If the control fails, this part stops a robot's turret as it swings about its vertical axis. It hangs from the turret, 190 mm from that axis, and strikes a rubber-covered steel tongue on the base.

Datum is the mouth of its socket in the turret, a blind hole 32 mm across and 50 mm deep that opens downward. An M8 set screw reaches the socket from the side, 38 mm above the mouth. The tongue's top is 70 mm below the mouth, and the block's shoulder is 92 mm below.

The swinging arm brings 420 J, and its motor pushes on with 6.4 kN. The casting and the reducer must survive, but this part may be spoiled if it can be changed in minutes. It must hold in both directions. Oil mist, indoors. 400 a year, plus spares.

A rigid stop would pass the whole blow to the casting and the reducer's bearings, so I let this part absorb it by bending. It is a plain round pin, equally strong both ways, turned from S235 and left soft.

Over 16 mm thick, S235 is good for 225 MPa. At 31.8 mm diameter it yields at (31.8³/6) × 225 / 70 = 17.2 kN at the tongue's top. After the motor's 6.4 kN, 10.8 kN is left to brake, so 420 J takes at most 39 mm of bending; hardening of the steel as it bends shortens that. A trial hit must confirm it.

The length is 139 mm: 50 in the socket, 70 free and 19 beside the tongue, which leaves 3 mm over the shoulder. The 0.2 mm of play lets it slide in by hand. A milled flat 9 mm long, 38 mm above the mouth, takes the set screw, so the pin can't drop and the screw's burr doesn't jam it. Zinc plating keeps rust out of the socket.

The part in CadQuery (millimetres):

```python
"""J1 stop pin."""

import cadquery as cq

LEAD_IN = 0.5

PIN_D, PIN_SOCKET, PIN_LEVER, PIN_OVERLAP, PIN_SCREW_Z = 32, 50, 70, 19, 38  # z = 0 is the mouth of its socket; the lever reaches from there to the tongue's top

STOP_PIN = (
    cq.Workplane("XY", origin=(0, 0, -PIN_LEVER - PIN_OVERLAP))
    .circle((PIN_D - 0.2) / 2)
    .extrude(PIN_OVERLAP + PIN_LEVER + PIN_SOCKET)
    .edges("%CIRCLE")
    .chamfer(LEAD_IN)
)

# flat for the set screw
PIN_FLAT = (
    cq.Workplane("YZ", origin=(PIN_D / 2 - 2, 0, PIN_SCREW_Z))
    .rect(28, 9)
    .extrude(3)
)

result = STOP_PIN.cut(PIN_FLAT)
```
